In each foot of a toy robot, a gear turns freely on the wheel axle and drives it through this part, which must slip before the gear teeth break.

Requirements, in mm along the axle from the gear case's seam:
- The axle is 2 mm steel wire, knurled from −5.5 to −2.1. This part turns with it, and is pressed on over a shallower knurl for a wheel, from −12.4 to −8.
- The acetal gear's face lies at −1.5. It has six radial grooves, 60° apart, with flanks at 50° to the face, and can move away along the axle. Each groove has an even width of 1.38 at the face, is 0.58 deep, and runs from radius 2.82 to 4.88.
- A spring presses the gear toward this part with 5.7 N, and with 7.3 N when the gear has moved 0.5 away.
- Slip at about 45 mN m, in both directions, repeatedly.
- The case wall is at −6.1, and a neighbouring pinion passes 5.9 from the axis.
- Grease is present.
- 400,000 a year.

Slip torque follows from spring force, flank angle and radius, and only the radius is free. Six ridges, 0.5 mm high, run from radius 2.9 to 3.8 mm. Ridges and grooves are of even width, so as the gear turns and lifts they bear at the ridges' outer ends. To slip, the gear must lift the full 0.5 mm, against 7.3 N. With 50° flanks and friction of 0.15 in grease that takes 7.3 x tan(50° + 8.5°) x 3.8 = 45 mN m.

Ridges that fill the gear's grooves, out to radius 4.8 mm, would slip at 7.3 x tan(58.5°) x 4.8 = 57 mN m, which is 12 mN m too late. The grooves run on beyond the shorter ridges, and nothing bears there. Both flanks are alike, so it slips equally either way.

Acetal suits repeated sliding in grease, and injection moulding forms the ridges at no extra work per piece. The mould parts at the ridged face.

The disc has a radius of 5 mm, which clears the pinion by 0.9 mm, and is 1.3 mm thick. Behind it a 4.4 mm hub runs back to −5.9. The hub gives the press fit its length over the whole knurl, and leaves 0.2 mm to the case wall as end play. The bore is 1.97 mm, so it grips the wire. The wheel's knurl scores it on the way, but the knurl under this part is deeper, and still bites into it.

The model, in CadQuery:

```python
"""Clutch dog."""

import math
import cadquery as cq

DRAFT = 1.0
PIN_D = 2
OUTPUT_Z = (-1.5, 2)
CASE_DEEP = 6.1
AXLE_END = CASE_DEEP - 0.2
COLLAR_D = 4.2
DOG_R = 5
DOG_T = 1.3
DOG_TEETH = 6
DOG_RISE = 0.5
DOG_FLANK = 50
DOG_REACH = 3.8  # the radius at which the ridges end, and bear; it sets the slip torque
AXLE_BORE = PIN_D - 0.03


def tan(degrees):
    return math.tan(math.radians(degrees))


def ridge():
    """One of the clutch's teeth: a radial ridge with sloping flanks, on the face between dog and output gear."""
    crest = 0.25
    foot = crest + (DOG_RISE + 0.2) / tan(DOG_FLANK)
    start = DOG_R - 2.1
    return (
        cq.Workplane("YZ", origin=(start, 0, OUTPUT_Z[0]))
        .polyline([(-foot, -0.2), (foot, -0.2), (crest, DOG_RISE), (-crest, DOG_RISE)])
        .close()
        .extrude(DOG_REACH - start)
    )


def make_clutch_dog():
    face = OUTPUT_Z[0]
    back = face - DOG_T
    collar_r, collar_z = (COLLAR_D + 0.2) / 2, face - 1
    dog = (
        cq.Workplane("XZ")
        .polyline([
            (AXLE_BORE / 2, face),
            (DOG_R, face),
            (DOG_R - DOG_T * tan(DRAFT), back),
            (collar_r - (collar_z - back) * tan(DRAFT), back),
            (collar_r - (collar_z + AXLE_END) * tan(DRAFT), -AXLE_END),
            (AXLE_BORE / 2, -AXLE_END),
        ])
        .close()
        .revolve(360, (0, 0, 0), (0, 1, 0))
    )
    for k in range(DOG_TEETH):
        dog = dog.union(ridge().rotate((0, 0, 0), (0, 0, 1), 360 * k / DOG_TEETH))
    return dog


result = make_clutch_dog()
```
